In a ball launcher, a worm gearmotor with its shaft pointing down swings the launching head through a toothed sector. It needs a mount on the base plate. Datum: the shaft axis and the plate's top.
- Gearbox: 46 × 32 mm, mounting face 35 mm up, 10 mm bush, M3 holes 8 mm to one side and 25 mm to the other along its length, ±9 mm across.
- A 33 mm pinion hangs under it, down to 16 mm above the plate.
- The 5 mm sector passes 17 to 22 mm above the plate. Its axis is 120 mm away and that distance must repeat after repairs.
- The turning yoke comes within 18 mm of the shaft axis on that side.
- The plate takes M4 screws from below and 4 mm dowels where you choose.
- Tooth force: 67 N at peak.
- 300 a year, dusty surroundings.

The sector has to swing beneath the motor, so the mount is a bridge: a flat top with two legs and outward feet. I laser cut and bend it from 2 mm DC01 and powder coat it.

The legs stand 86 mm apart inside, well clear of the 33 mm pinion and about 5 mm clear of the sector's rim. The bridge is 34 mm wide, which covers the 32 mm gearbox and stays 1 mm inside the yoke's limit.

Gear centres depend on location, not on screw clearance. The bush sits in a 10.1 mm hole, and each foot has a 4.1 mm hole for a dowel, 10 mm beside its screw. The two dowels are 112 mm apart across the bridge, so it returns to the same place and angle after a repair. Powder would take 0.12 to 0.2 mm off the diameter of these holes, and the four bends can shift the feet by some 0.4 mm, where the dowels allow 0.1 mm. So I plug the bush's hole while the bridge is coated, laser cut the dowel holes at only 3 mm, and drill them out to 4.1 mm after bending and coating, in a jig that centres on the bush's hole. The feet carry clinched M4 nuts, 56 mm either side of the shaft, for screws from below.

The model, in build123d:

```python
"""Pan bracket. The origin is on the shaft's axis, at the underside of the bridge's top, 33 above the base plate; z is up and the sector's axis lies toward +x."""

import math
from build123d import *

CLEAR = {3: 3.4, 4: 4.5, 5: 5.5}  # clearance holes
CLINCH_HOLE = {3: 4.2, 4: 5.4, 5: 6.4}
PILOT_PLAY = 0.1  # of the holes in sheet that set a gear's centre
SHEET = 2
THICK = 3
BASE_Z = 56
BASE_TOP = BASE_Z + THICK
PINION_HUB_H = 9
PINION_FACE = 7
PINION_GAP = 3
PAN_BEARING, PAN_BEARING_ZS = (20, 42, 12), (40, 58)  # the sector turns in two 6004: bore, outside and width, and the heights of their undersides, counted like BASE_Z
PAN_TOP = PAN_BEARING_ZS[1] + PAN_BEARING[2]
SPINDLE_SHOULDER = (26, 1)
SPINDLE_FLANGE_H = 5
PAN_SECTOR_Z = PAN_TOP + SPINDLE_SHOULDER[1] + SPINDLE_FLANGE_H
PAN_MOTOR_Z = PAN_SECTOR_Z - 1 + PINION_FACE + PINION_HUB_H + PINION_GAP
BRACKET_W, BRACKET_HALF, BRACKET_FOOT, BRACKET_HOLE, DOWEL, DOWEL_X = 34, 41, 18, 9, (4, 8), 10
AIM_MOTOR = (46, 32, 25, 14.5, 24.4, 31, 6, 14, 5.5, 10, (33, 18), 3)


def outline(*corners):
    """A face from its corners (x, y) or (x, y, radius)."""
    with BuildSketch() as sketch:
        Polygon(*[c[:2] for c in corners], align=None)
        for x, y, radius in (c for c in corners if len(c) == 3):
            fillet(sketch.vertices().sort_by_distance((x, y, 0))[0], radius)
    return sketch.sketch


def holes(places, d, depth=60, mode=Mode.SUBTRACT):
    """Round holes, each as far above its place as below."""
    with Locations(*places):
        Cylinder(d / 2, depth, mode=mode)


def folded(sheet, at, heading, t, angle, radius=None):
    """The plane of the flat that follows a bend: x along the bend, y away from it. The bend starts at the point at of the sheet and leaves by heading."""
    centre = t + (radius or t) if angle > 0 else -(radius or t)
    return sheet * Pos(*at) * Rot(0, 0, heading - 90) * Pos(0, 0, centre) * Rot(angle, 0, 0) * Pos(0, 0, -centre)


def bend(sheet, at, heading, t, angle, width, radius=None):
    start = Plane(sheet * Pos(*at) * Rot(0, 0, heading - 90))
    with BuildSketch(Plane(start.from_local_coords((0, 0, t / 2)), start.x_dir, start.y_dir)) as section:
        Rectangle(width, t)
    pivot = start.from_local_coords((0, 0, t + (radius or t) if angle > 0 else -(radius or t)))
    revolve(section.sketch, axis=Axis(pivot, start.x_dir * math.copysign(1, angle)), revolution_arc=abs(angle))


def flange(sheet, at, heading, t, angle, width, length, corner=3, bores=(), radius=None):
    """Adds a bend and the flat beyond it, with holes (x, y, diameter), and returns that flat's plane."""
    bend(sheet, at, heading, t, angle, width, radius)
    flat = folded(sheet, at, heading, t, angle, radius)
    rounding = (corner,) if corner else ()
    with BuildSketch(Plane(flat)) as leg:
        add(outline((-width / 2, 0), (width / 2, 0), (width / 2, length, *rounding), (-width / 2, length, *rounding)))
        for x, y, d in bores:
            with Locations((x, y)):
                Circle(d / 2, mode=Mode.SUBTRACT)
    extrude(leg.sketch, amount=t, dir=Plane(flat).z_dir)
    return flat


def motor_holes(motor):
    length, _, _, end, *_, (along, across), _ = motor
    return [(end - length / 2 + x * along / 2, y * across / 2) for x in (-1, 1) for y in (-1, 1)]


HERE = Location()

leg_l = PAN_MOTOR_Z - BASE_TOP - 4 * SHEET
with BuildPart() as bracket:
    with BuildSketch():
        Rectangle(BRACKET_W, 2 * BRACKET_HALF)
    extrude(amount=SHEET)
    for s in (-1, 1):
        leg = flange(HERE, (0, s * BRACKET_HALF), s * 90, SHEET, -90, BRACKET_W, leg_l, corner=0)
        flange(leg, (0, leg_l), 90, SHEET, 90, BRACKET_W, BRACKET_FOOT, bores=[(0, BRACKET_HOLE, CLINCH_HOLE[4]), (DOWEL_X, BRACKET_HOLE, DOWEL[0] + PILOT_PLAY)])
    holes([(0, 0)], AIM_MOTOR[9] + PILOT_PLAY, 6)
    holes([(v, -u) for u, v in motor_holes(AIM_MOTOR)], CLEAR[3], 6)

result = bracket.part
```
